Behind a toy robot's tinted faceplate, a dark mask must let light out only through its ring-shaped eyes. Measure from the point midway between the eyes, on the sphere in which the back of the faceplate's rim lies. It has a radius of 184.7 mm and its centre 15.5 mm lower; the rim's outline is 87.4 × 62.7 mm. For a trim strip at each side, the rim has a notch 10.6 mm high and 1.2 mm deep, centred 2.2 mm below the datum. The eyes are 18.6 mm to each side. Each shows two light-guide rings, of radii 5 to 7.7 and 10.3 to 12.7 mm, interrupted by a level gap 3 mm high. Frame posts of 4.6 mm pass at (±42, +23.3) and (±38.2, −30.2), and round them the rear shell's 7.4 mm tubes end 16.8 mm behind the datum. A lamp holder is screwed on 13.3 mm behind it, with two 2.2 × 8 mm screws 10 mm above and below. Thumbs press on the face; 100,000 a year, indoors.

Besides blocking light, the mask can hold the face in place, because the rear shell's tubes end close behind it. It is a domed sheet of dark ABS, 1.2 mm thick, injection moulded and cemented to the faceplate.

Four flat legs, 5 × 1.2 mm, stand beside the frame's posts and meet the ends of the tubes. When a thumb presses on the face, the load goes down the legs into the rear shell, and the cement isn't peeled.

The ring slots have 0.1 mm of play. The level gap becomes bridges 2.8 mm high, which carry the middle of each eye and the land between its rings; without them these would be loose islands.

Two 4.4 mm posts take the lamp holder's screws in blind holes, so no screw shows from the front. The outline is notched round the frame's posts, and at the sides like the faceplate's rim. All legs and posts widen towards the sheet, and so leave the mould straight backwards.

The part in build123d (millimetres):

```python
"""Eye mask. x runs across, y back and z up; the brief's datum lies at (0, -23.75, 103.5)."""

import math
from build123d import *

DEEP_DRAFT = 0.6
GAP = 0.1
PILOT_D = 1.75
CLEAR_D = 2.4
POST_D = 4.6
HEAD_SEAM = -7
WINDOW = (42.5, 107, 72.5, 132.8, (175, 115, 420), (9.5, 7))
FACE_Y, FACE_Z, FACE_R = -26.7, 88, 187  # the face is part of a sphere
BEZEL_LIP = 1.1
PLATE_T = 1.2
PLATE_LAP = 1.2
MASK_T = 1.2
MASK_BACK = BEZEL_LIP + PLATE_T + MASK_T
HEAD_SCREWS = ((42, 126.8), (38.2, 73.3))
EYE_X, EYE_Z, EYE_RINGS, EYE_SPLIT = 18.6, 103.5, ((10.3, 12.7), (5, 7.7)), 3
CARRIER_Y = -10.5
CARRIER_SCREW = 10
CARRIER_SCREWS = ((0, EYE_Z + CARRIER_SCREW), (0, EYE_Z - CARRIER_SCREW))
STRIP_H = 10
EAR_Z = 101.3


def polar(length, angle):
    return Vector(length * math.cos(math.radians(angle)), length * math.sin(math.radians(angle)))


def tan(angle):
    return math.tan(math.radians(angle))


ADD, CUT, KEEP = Mode.ADD, Mode.SUBTRACT, Mode.INTERSECT


def pairs(*points):
    """Each point and its mirror image."""
    return [(side * x, z) for x, z in points for side in (1, -1)]


def discs(d, *points):
    with BuildSketch() as s:
        with Locations(*[(p[0], p[1]) for p in map(tuple, points or [(0, 0)])]):
            Circle(d / 2)
    return s.sketch


def polygon(points, r=0):
    turn = sum(a[0] * b[1] - a[1] * b[0] for a, b in zip(points, [*points[1:], points[0]]))
    with BuildSketch() as s:
        Polygon(*(points if turn > 0 else points[::-1]), align=None)
        if r:
            fillet(s.vertices(), r)
    return s.sketch


def rect(x0, x1, z0, z1, r=0):
    return polygon([(x0, z0), (x1, z0), (x1, z1), (x0, z1)], r)


def slot(length, width, at=(0, 0), angle=0):
    with BuildSketch() as s:
        with Locations(at):
            SlotOverall(length, width, rotation=angle)
    return s.sketch


def draw(plane, sketch, start, end, draft, mode):
    """Extrudes a sketch from start to end along the plane's normal; it narrows by the draft."""
    return extrude([plane.offset(start) * f for f in sketch.faces()], amount=abs(end - start), dir=plane.z_dir * (end - start), taper=draft, mode=mode)


def along_y(sketch, y0, y1, draft=0, mode=ADD):
    return draw(Plane.XZ, sketch, -y0, -y1, draft, mode)


def turned(profile, at=Location(), mode=ADD):
    """Revolves a profile of (radius, height) about the z of a place."""
    with BuildPart() as p:
        revolve(Plane.XZ * (profile if isinstance(profile, Sketch) else polygon(profile)), Axis.Z)
    return add(at * p.part, mode=mode)


def facing(x, y, z, way):
    """A place whose z points along +y or -y."""
    return Location((x, y, z), (-90 * way, 0, 0))


def pilot(at, depth):
    """A blind hole for a thread-forming screw, with its lead-in."""
    turned([(0, 0), (CLEAR_D / 2, 0), (PILOT_D / 2, 0.4), (PILOT_D / 2 - depth * tan(0.5), depth), (0, depth)], at, CUT)


def ball(centre, r, mode):
    with Locations(centre):
        Sphere(r, rotation=(0, 0, 90), mode=mode)


def screen(outline, inset=0):
    """Four long arcs with round corners, like an old television screen."""
    half, waist, bottom, top, (top_r, side_r, bottom_r), corners = outline
    with BuildSketch() as s:
        with Locations((0, top - top_r)):
            Circle(top_r - inset)
        with Locations((0, bottom + bottom_r)):
            Circle(bottom_r - inset, mode=KEEP)
        with Locations(Location((half - side_r, waist), 180), Location((side_r - half, waist), 0)) as sides:
            places = sides.locations
        for place in places:
            with Locations(place):
                Circle(side_r - inset, mode=KEEP)
        fillet(s.vertices().group_by(Axis.Y)[-1], corners[0] - inset)
        fillet(s.vertices().group_by(Axis.Y)[0], corners[1] - inset)
    return s.sketch


def face_ball(inset, mode):
    ball((0, FACE_Y + FACE_R, FACE_Z), FACE_R - inset, mode)


def inward(x, z):
    """The way from a head screw toward the middle of the face."""
    return math.degrees(math.atan2(math.copysign(0.8, EYE_Z - z), math.copysign(1, -x)))


def face_layer(sketch, front, back):
    """What of a sketch lies between two depths behind the face."""
    with BuildPart() as p:
        along_y(sketch, HEAD_SEAM, FACE_Y - 1)
        face_ball(front, KEEP)
        face_ball(back, CUT)
    return p.part


def face_outline():
    """The outline of the faceplate's rim, notched for the frame's posts and the trim strips."""
    with BuildSketch() as s:
        add(screen(WINDOW, -PLATE_LAP))
        add(discs(POST_D + 0.5, *pairs(*HEAD_SCREWS)), mode=CUT)
        with BuildSketch(mode=CUT):
            add(rect(-60, 60, EAR_Z - STRIP_H / 2 - 0.3, EAR_Z + STRIP_H / 2 + 0.3))
            add(screen(WINDOW), mode=CUT)
    return s.sketch


def eye_rings(grow=0):
    with BuildSketch() as s:
        for inner, outer in EYE_RINGS:
            with Locations(*pairs((EYE_X, EYE_Z))):
                Circle(outer + grow)
                Circle(inner - grow, mode=CUT)
        add(rect(-40, 40, EYE_Z - EYE_SPLIT / 2 + grow, EYE_Z + EYE_SPLIT / 2 - grow), mode=CUT)
    return s.sketch


with BuildPart() as p:
    for x, z in pairs(*HEAD_SCREWS):  # legs on which the rear shell's tubes bear
        along_y(slot(5, 1.2, Vector(x, z) + polar(POST_D / 2 + 1.1, inward(x, z)), inward(x, z) + 90), HEAD_SEAM, FACE_Y, -DEEP_DRAFT)
    along_y(discs(POST_D - 0.2, *CARRIER_SCREWS), CARRIER_Y, FACE_Y, -DEEP_DRAFT)
    face_ball(MASK_BACK - MASK_T / 2, KEEP)
    add(face_layer(face_outline(), MASK_BACK - MASK_T, MASK_BACK))
    along_y(eye_rings(GAP), HEAD_SEAM, FACE_Y, mode=CUT)
    for x, z in CARRIER_SCREWS:
        pilot(facing(x, CARRIER_Y, z, -1), 11)

result = p.part
```
